Wanted: the rigid wheel inside the drive tyres of a floor-cleaning robot, 120,000 a year.

Measure inboard from the face of the arm that carries it. That face ends in a round of 21.2 mm radius about the axle, and runs on to one side only. The wheel may fill the room from 1.5 to 19.5 mm. On the arm, a bush stands in a boss 12.8 mm across and 4.4 high, and hair must be kept away from it. The axle is steel, 5 mm thick and knurled. It is pressed in from the inboard side and has an 8 mm head there, which ends against the wheel.

A soft tyre, 68 mm outside and 18 wide, is moulded over the wheel afterwards. Its tread grooves are 2 mm deep, and it needs at least 1.5 mm of rubber under them.

The wheel carries 16 N and passes on up to 0.8 N m.

A deep cup with its closed side inboard keeps hair off the bush from that side. Its open rim ends 1.5 mm short of the arm's face, and the bush's boss stands inside it. The cup alone would miss the hair need: its mouth has a radius of 28 mm and the arm's end only 21.2, so round most of the rim a gap of 6.8 mm lies open. The web therefore carries a ring round the hub, 20 mm across inside, 1.5 thick at its root and 16 high. Its outside radius is 11.5 mm, so the arm's face covers it all round, and it ends 1.5 mm from that face. Hair must pass that narrow gap first, and then 4.4 - 1.5 = 2.9 mm along the boss inside the ring, before it comes to the boss's open end.

The wheel is moulded in ABS. The rim is 60 mm across, which leaves 4 mm of tyre, 2 of it under the grooves. The rim is 2 mm thick at its open edge, and the web is also 2. Six spokes, 1.5 mm thick and 7 high, tie rim to hub without heavy sections.

The hub is 10.4 mm across and ends 4.8 mm from the arm, 0.4 clear of the boss. Its bore grips the axle at 4.94 mm over 5.6 mm of length, then widens toward the arm. At 0.8 N m the force at the axle's surface is 0.8 / 0.0025 = 320 N. Over π x 5 x 5.6 = 88 mm² that is 3.6 MPa of shear, and the knurl bites in to carry it.

CAD program (build123d, mm):

```python
"""Wheel. Its axis is z, with 0 at the arm's face; inboard is -z, so the brief's 1.5 to 19.5 mm are z = -1.5 to -19.5."""

import math
from build123d import *

WALL = 2
DRAFT = 1
DEEP = 0.6  # draft of tall walls
ROOT, RIB_ROOT = 1, 0.6  # radii of the inside corners at walls, and at ribs and posts
OUT = 230  # reach of helper solids, well beyond the wheel
TIGHT = 0.06
LAND = 2.8  # the straight part of a press seat; the rest is drafted, and widens toward its mouth
WHEEL_R = 34
WHEEL_W = 18
AXLE_D = 5


def rect(x0, x1, y0, y1, r=0):
    with BuildSketch() as outline:
        with Locations(((x0 + x1) / 2, (y0 + y1) / 2)):
            RectangleRounded(abs(x1 - x0), abs(y1 - y0), r) if r else Rectangle(abs(x1 - x0), abs(y1 - y0))
    return outline.sketch


def discs(d, spots=((0, 0),)):
    with BuildSketch() as outline:
        with Locations(*[tuple(spot) for spot in spots]):
            Circle(d / 2)
    return outline.sketch


def prism(outline, start, end, taper=DRAFT, along="Z"):
    """The outline, true at start, drawn to end; its sides lean in by taper. Outlines along X are (y, z), along Y (x, z)."""
    plane, way = {"X": (Plane.YZ, 1), "Y": (Plane.XZ, -1), "Z": (Plane.XY, 1)}[along]
    solids = []
    for face in outline.faces():
        solid = Solid.extrude(face, (0, 0, way * (end - start)))
        if taper:
            sides = [f for f in solid.faces() if abs(f.normal_at().Z) < 0.5]
            solid = solid.draft(sides, Plane((0, 0, 0), z_dir=(0, 0, way * (end - start))), taper)
        solids.append(solid.moved(plane.offset(way * start).location))
    return solids


def pad(outline, start, end, taper=DRAFT, along="Z"):
    add(prism(outline, start, end, taper, along))


def pocket(outline, start, end, taper=DRAFT, along="Z"):
    cut(prism(outline, start, end, taper, along))


def bore(d, spots, start, end, along="Z"):
    pocket(discs(d, spots), start, end, 0, along)


def cut(tools):
    add(tools, mode=Mode.SUBTRACT)


def roots(part, level, way=1):
    """The inside corners in which walls stand on the floor at that level (way 1), or hang from it (way -1)."""
    floors = [face for face in part.faces().filter_by(Plane.XY) if abs(face.center().Z - level) < 0.01 and face.normal_at().Z * way > 0]
    walls = {edge for face in part.faces() if (face.center().Z - level) * way > 0.01 for edge in face.edges()}
    return ShapeList(edge for floor in floors for edge in floor.edges() if edge in walls)


def rooted(solids, level, radius=ROOT, way=1, where=lambda edge: True, within=None):
    """Walls, ribs or posts with their roots rounded onto a floor at that level, where there is room and within its outline."""
    floor = prism(discs(2 * OUT), level, level - way * 2 * WALL, 0)[0]
    body = floor.fuse(*solids).solid()
    walls = body.fillet(radius, roots(body, level, way).filter_by(where)).cut(floor).solids()
    return [solid for wall in walls for solid in (wall & prism(within, level, level + way * OUT, 0)[0] if within else wall).solids()]


def seat(d, spots, mouth, floor, play=-TIGHT, straight=LAND):
    """Takes a part of diameter d, pressed in unless it has play."""
    land = floor + math.copysign(straight, mouth - floor)
    cut(prism(discs(d + play, spots), floor, land, 0) + prism(discs(d + play, spots), land, mouth, -DRAFT))


def cone(radius, foot, top, taper=DEEP):
    return prism(discs(2 * radius), foot, top, taper)[0]


WHEEL_Z = (-1.5 - WHEEL_W, -1.5)


def wheel_rim():
    return cone(WHEEL_R - 4, WHEEL_Z[1], WHEEL_Z[0])


web = WHEEL_Z[0] + WALL
with BuildPart() as wheel:
    add(wheel_rim())
    pocket(discs(2 * WHEEL_R - 12), WHEEL_Z[1], web, DEEP)
    pad(discs(10.4), web, -4.8)
    pad(discs(23) - discs(20), web, WHEEL_Z[1], DEEP)  # keeps hair off the bush
    fillet(roots(wheel.part, web), ROOT)
    spoke = rooted(prism(rect(4, WHEEL_R - 5.5, -0.75, 0.75), web, web + 7), web, RIB_ROOT)[0]
    add([Rot(0, 0, 60 * k) * spoke for k in range(6)])
    bore(AXLE_D - TIGHT, [(0, 0)], WHEEL_Z[0], WHEEL_Z[0] + LAND)
    seat(AXLE_D, [(0, 0)], -4.8, WHEEL_Z[0] + LAND)

result = wheel.part
```
